A small gearmotor hangs inside a sealed plastic housing, and something has to hold it there against its own torque. That is your part; we need 20,000 a year.

Datum: the motor's axis at its mounting face, with the body running backwards. The motor is 42 mm across and 78 long. Its face has a pilot 12 mm across and 8.5 long, and four M3 threads, 8 deep, on a 31 mm circle at 45°. The pilot must reach on into a bore of the housing's end wall, which centres it.

The housing offers two bosses that hang from its roof. Their ends are 25.5 mm above the axis, 14 mm behind the face and 26.5 mm to either side. They take 3.9 mm thread-forming screws. The end wall is 4.6 mm ahead of the face, and the side walls are 37.6 mm from the axis.

Worst load: 3.8 N m about the axis with the drive jammed, and 5 N of weight. The air is dry.

The two bosses lie beside the motor and above it, so an angle does the job: one leg against the motor's face, the other back over its body to the roof.

I blank it from 2 mm stainless 304 sheet and bend it once. A die pays at this number, and dry air needs no better grade. Two millimetres also leaves room for the screw heads before the end wall.

The jammed torque pulls on the bosses with 3,800 / 53 = 72 N, up on one side and down on the other. With 12 mm from screw to bend, half the 66 mm width sees about 40 MPa, far below yield.

A 12.4 mm hole lets the pilot through, and four 3.4 mm holes take the motor's screws. The holes for the roof screws are 4.4 mm, so the housing's bore and not the bracket sets the motor's place from side to side.

In height the bore can't, since the top leg seats on the bosses. The bend may put that leg 0.2 mm out, and a 12.2 mm hole would give the pilot only 0.1 mm each way. At 12.4 mm it gives the same 0.2 mm as the holes for the M3 screws. Those screws are out of reach once the motor is in the housing, so they are tightened before, in a jig that holds the axis 25.5 mm below the leg's top.

CAD program (CadQuery, mm):

```python
"""Motor bracket. Bent from 2 mm sheet; the gearmotor's axis is the origin."""

import math
import cadquery as cq

CLEAR_D = 4.4
TRACK_PITCH = 11.25
BASE_TEETH = 28
SLOPE_TEETH = 17
AXLE_Y, AXLE_Z = BASE_TEETH * TRACK_PITCH / 2, 48.0
SLOPE = math.acos(BASE_TEETH / 2 / SLOPE_TEETH)
UPPER_Z = AXLE_Z + AXLE_Y * math.tan(SLOPE)
MODULE = 2.0
PINION_TEETH = 18
IDLER_TEETH = 24
GEAR_TEETH = 32
IDLER_Z = UPPER_Z - MODULE * (GEAR_TEETH + IDLER_TEETH) / 2
PINION_Z = IDLER_Z - MODULE * (IDLER_TEETH + PINION_TEETH) / 2
GEARMOTOR_PCD = 31.0
GEARMOTOR_X = -112.0
BRACKET_T, BRACKET_W, BRACKET_TOP, BRACKET_END_X, BRACKET_SCREWS = 2.0, 66.0, 84.0, -90.0, [(-98, y) for y in (-26.5, 26.5)]
BRACKET_DROP = 20.0
BRACKET_BORE = 12.4  # 0.2 mm round the pilot, for the bend's error in height
BRACKET_HOLE = 3.4

top, reach = BRACKET_TOP - PINION_Z, BRACKET_END_X - GEARMOTOR_X

bracket = (
    cq.Workplane("XZ")
    .moveTo(-BRACKET_T, -BRACKET_DROP)
    .lineTo(0, -BRACKET_DROP)
    .lineTo(0, top - 2 * BRACKET_T)
    .tangentArcPoint((BRACKET_T, top - BRACKET_T), relative=False)
    .lineTo(reach, top - BRACKET_T)
    .lineTo(reach, top)
    .lineTo(BRACKET_T, top)
    .tangentArcPoint((-BRACKET_T, top - 2 * BRACKET_T), relative=False)
    .close()
    .extrude(BRACKET_W / 2, both=True)
)

bracket = (
    bracket.copyWorkplane(cq.Workplane("YZ"))
    .circle(BRACKET_BORE / 2)
    .cutBlind(-BRACKET_T)
    .polarArray(GEARMOTOR_PCD / 2, 45, 360, 4)
    .circle(BRACKET_HOLE / 2)
    .cutBlind(-BRACKET_T)
)

bracket = (
    bracket.copyWorkplane(cq.Workplane("XY", origin=(0, 0, top)))
    .pushPoints([(x - GEARMOTOR_X, y) for x, y in BRACKET_SCREWS])
    .circle(CLEAR_D / 2)
    .cutBlind(-BRACKET_T)
)

result = bracket
```
